A single-acting hydraulic cylinder lifts the load on our pallet truck. This note covers its moving part, from the piston to the upper pin.

All heights are from the lower pin's axis, with the cylinder closed. The bore is 55 mm and its floor is at 62. The gland's underside is at 204 and its bore is 40.1 mm. The upper pin is 20 mm in diameter, at 260, and sits between two lugs 42 mm apart. The stroke is 120 mm, with a firm stop at both ends.

The piston carries a bought seal of 55 x 45 x 5.5 and a split guide ring of 55 x 52 x 4. A wiper and the bronze gland run on the rod. The relief valve limits the push to 27.3 kN. Warehouse dust settles on the rod. Yearly need: 150.

Piston and rod are one piece, turned from heat-treated 42CrMo4. That leaves no joint to seal or work loose. The rod is ground to 40 mm to fit the gland, and hard-chromed against dust and wear. A grinding wheel can't cut a sharp corner at the piston: a radius would stay there, and at full lift the gland's edge, only 0.05 mm clear of the rod, would land on it. So the wheel runs out in an undercut right above the piston, 3 mm wide and 39 mm in diameter. The 0.5 mm radius in its lower corner ends flush with the rod, inside the gland's edge. Its upper end slopes out at 45 degrees, so that no square edge drags in the bronze at full lift.

The stroke fixes the piston's length: 204 - 62 - 120 = 22 mm. Its diameter is 54.7 mm, so the guide ring touches the bore and the steel doesn't. The seal's groove is 6 mm wide with a 45 mm floor, and sits nearest the oil. The guide ring's groove above it is 4.2 mm wide with a 52 mm floor.

At the top, a 20.1 mm cross hole takes the pin. The rod only pushes, so the pin bears on the lower half of the hole. Seen from above, that contact covers about 765 mm2, so 27.3 kN gives 36 MPa, which the steel carries easily. The rod runs 20 mm past the pin's axis and ends in a 2 mm chamfer, which leads it through the gland.

The model, in build123d:

```python
"""Piston rod."""

import math
from build123d import *

sin = lambda degrees: math.sin(math.radians(degrees))
tan = lambda degrees: math.tan(math.radians(degrees))
LEFT = (0, 1, 0)
CUT = Mode.SUBTRACT
PIN_HOLE = 20.1
RAM_LENGTH = 260
RAM_BORE = 55
RAM_ROD = 40


def outline(points, mode=Mode.ADD):
    """A closed outline through (x, y) or (x, y, corner radius)."""
    spots, ends, edges = [Vector(p[0], p[1]) for p in points], [], []
    for k, (point, here) in enumerate(zip(points, spots)):
        r = point[2] if len(point) > 2 else 0
        back, on = (spots[k - 1] - here).normalized(), (spots[(k + 1) % len(spots)] - here).normalized()
        half = back.get_angle(on) / 2
        ends.append((here + back * (r / tan(half)), here + (back + on).normalized() * (r / sin(half) - r), here + on * (r / tan(half))) if r else (here,))
    for k, end in enumerate(ends):
        if len(end) == 3:
            edges.append(Edge.make_three_point_arc(*end))
        if (ends[(k + 1) % len(ends)][0] - end[-1]).length > 1e-6:
            edges.append(Edge.make_line(end[-1], ends[(k + 1) % len(ends)][0]))
    add(Face(Wire(edges)), mode=mode)


def turned(profile, plane=Plane.XZ, mode=Mode.ADD):
    """Revolves a half section (r, z) about the plane's upright axis."""
    with BuildSketch(plane, mode=Mode.PRIVATE) as half:
        outline(profile)
    revolve(half.sketch, Axis(plane.origin, plane.y_dir), mode=mode)


def pattern(start, way):
    """One place or a list of places, all facing the same way."""
    return Locations(*[Plane(spot, z_dir=way) for spot in (start if isinstance(start, list) else [start])])


def rod(start, way, d, length, mode=Mode.ADD):
    with pattern(start, way):
        Cylinder(d / 2, length, align=(Align.CENTER, Align.CENTER, Align.MIN), mode=mode)


def bore(start, way, d, depth):
    rod(start, way, d, depth, CUT)


BARREL_FLOOR = 62
PISTON_L = 22
SEAL_Z, GUIDE_Z = BARREL_FLOOR + 4, BARREL_FLOOR + 14
UNDERCUT = (39, 3, 0.5)  # diameter, width and corner radius; the grinding wheel runs out in it

with BuildPart() as part:
    r, low, high, top = RAM_BORE / 2 - 0.15, BARREL_FLOOR, BARREL_FLOOR + PISTON_L, RAM_LENGTH + 20
    grooves = [p for floor, z, width in ((22.5, SEAL_Z, 6), (26, GUIDE_Z, 4.2)) for p in ((r, z), (floor, z), (floor, z + width), (r, z + width))]
    neck, run_out = UNDERCUT[0] / 2, high + UNDERCUT[1]
    undercut = [(neck, high, UNDERCUT[2]), (neck, run_out - (RAM_ROD / 2 - neck)), (RAM_ROD / 2, run_out)]  # its upper end slopes, as it enters the gland
    turned([(0, low), (r - 1, low), (r, low + 1), *grooves, (r, high), *undercut, (RAM_ROD / 2, top - 2), (RAM_ROD / 2 - 2, top), (0, top)])
    bore((0, -20, RAM_LENGTH), LEFT, PIN_HOLE, 40)

result = part.part
```
